The electronics of a tree harvester head need a sealed housing that stands up to shock, oil mist and washing. It is screwed to a flat steel wall with two M8 tapped holes, 202 mm apart on its long centreline. Inside goes a circuit board of 150 × 100 × 1.6 mm, on 5 mm spacers, with M3 screws on a 140 × 90 mm pattern. The board's connector has a flange 19.4 mm above the board, which must lie level with the housing's rim. A flat lid of 180 × 120 mm closes it over a foam gasket, with M4 screws on a 166 × 106 mm pattern; all cables leave through the lid. There is room for 229 × 138 mm on the wall, centred between the two holes, and 100 mm off it. Eighty are built each year.

Eighty a year won't pay for a casting die, so the case is milled from solid 6061-T6 in two set-ups. With no joints and no cable holes, only the lid needs sealing.

The depth follows from the stack: 10 mm floor, 5 mm spacer, 1.6 mm board and 19.4 mm to the flange make 36 mm. The 10 mm floor lets the M3 threads end blind, so no water gets in behind. Walls of 4 mm give the gasket its rim.

The lid's M4 threads sit in corner posts, which clear the board's edge by 3 mm. Inner corners have a 5.5 mm radius, so a 10 mm cutter can clear the 26 mm deep pocket.

Ears 8 mm thick at both ends, with 9 mm holes, put the M8 screws outside the seal.

CAD program (build123d, mm):

```python
"""Controller case."""

import math
from build123d import *

LEFT, RIGHT = SIDES = (-1, 1)
PITCH = {3: 0.5, 4: 0.7, 5: 0.8, 6: 1, 8: 1.25, 10: 1.5, 12: 1.75, 16: 2, 20: 2.5, 24: 3}
CLEAR = {3: 3.4, 4: 4.5, 5: 5.5, 6: 6.6, 8: 9, 10: 11, 12: 13.5, 16: 17.5}


def sided(side, point):
    return (side * point[0], *point[1:])


CASE = (180, 120, 36)
CASE_WALL = 4
CASE_FLOOR = 10
CASE_BOLTS, LID_SCREWS = [(side * 101, 0) for side in SIDES], [(x, y) for x in (-83, 83) for y in (-53, 53)]
BOARD_SCREWS = [(x, y) for x in (-70, 70) for y in (-45, 45)]


def outline(*corners):
    """A face inside corners (x, y) or (x, y, radius)."""
    points, stops = [Vector(c[0], c[1]) for c in corners], []
    for k, corner in enumerate(corners):
        here = points[k]
        if len(corner) < 3:
            stops.append([here])
            continue
        back, on = (points[k - 1] - here).normalized(), (points[(k + 1) % len(points)] - here).normalized()
        half = math.acos(back.dot(on)) / 2
        reach = corner[2] / math.tan(half)
        stops.append([here + back * reach, here + (back + on).normalized() * corner[2] * (1 / math.sin(half) - 1), here + on * reach])
    edges = [Edge.make_three_point_arc(*stop) for stop in stops if len(stop) == 3]
    edges += [Edge.make_line(a[-1], b[0]) for a, b in zip(stops, stops[1:] + stops[:1]) if (a[-1] - b[0]).length > 1e-6]
    return Face(Wire(edges))


def both_sides(*right):
    """A face whose left half mirrors the corners given."""
    return outline(*right, *[sided(LEFT, corner) for corner in reversed(right) if corner[0]])


def holes(diameter, *centres):
    return [Pos(*centre) * Face(Wire.make_circle(diameter / 2)) for centre in centres]


def half_section(*corners):
    """The half section of a turned piece, from corners (diameter, z), to be revolved about z."""
    return Plane.XZ * outline(*[(corner[0] / 2, *corner[1:]) for corner in corners])


def tapped(thread, at, way, deep, pitch=None):
    """A blind tapped hole with its drilled run-out and the drill's point."""
    pitch = pitch or PITCH[thread]
    core, floor = round(thread - pitch, 1), deep + 2.5 * pitch
    shape = Solid.revolve(half_section((0, 0), (thread, 0), (thread, deep), (core, deep), (core, floor), (0, floor + 0.3 * core)), 360, Axis.Z)
    return Plane(at, z_dir=way) * shape


CUT = Mode.SUBTRACT
DOWN = (0, 0, -1)
CASE_EAR, CASE_EAR_T, CASE_CORNER = 22, 8, 8


def case_pocket():
    """The room inside the controller's case, round the corner posts for the lid's screws."""
    x, y = CASE[0] / 2 - CASE_WALL, CASE[1] / 2 - CASE_WALL
    post_x, post_y = LID_SCREWS[-1][0] - 5, LID_SCREWS[-1][1] - 5
    quarter = [(post_x, -y, 5.5), (post_x, -post_y, 2), (x, -post_y, 5.5)]
    return both_sides(*quarter, *[(a, -b, r) for a, b, r in quarter[::-1]])


wide, high, deep = CASE
with BuildPart() as case:
    with BuildSketch():
        RectangleRounded(wide + 2 * CASE_EAR, high, CASE_CORNER)
        add(holes(CLEAR[8], *CASE_BOLTS), mode=CUT)
    extrude(amount=CASE_EAR_T)
    with BuildSketch():
        RectangleRounded(wide, high, CASE_CORNER)
    extrude(amount=deep)
    extrude(Pos(0, 0, deep) * case_pocket(), amount=deep - CASE_FLOOR, dir=DOWN, mode=CUT)
    add([tapped(4, (*p, deep), DOWN, 10) for p in LID_SCREWS] + [tapped(3, (*p, CASE_FLOOR), DOWN, 6.5) for p in BOARD_SCREWS], mode=CUT)

result = case.part
```
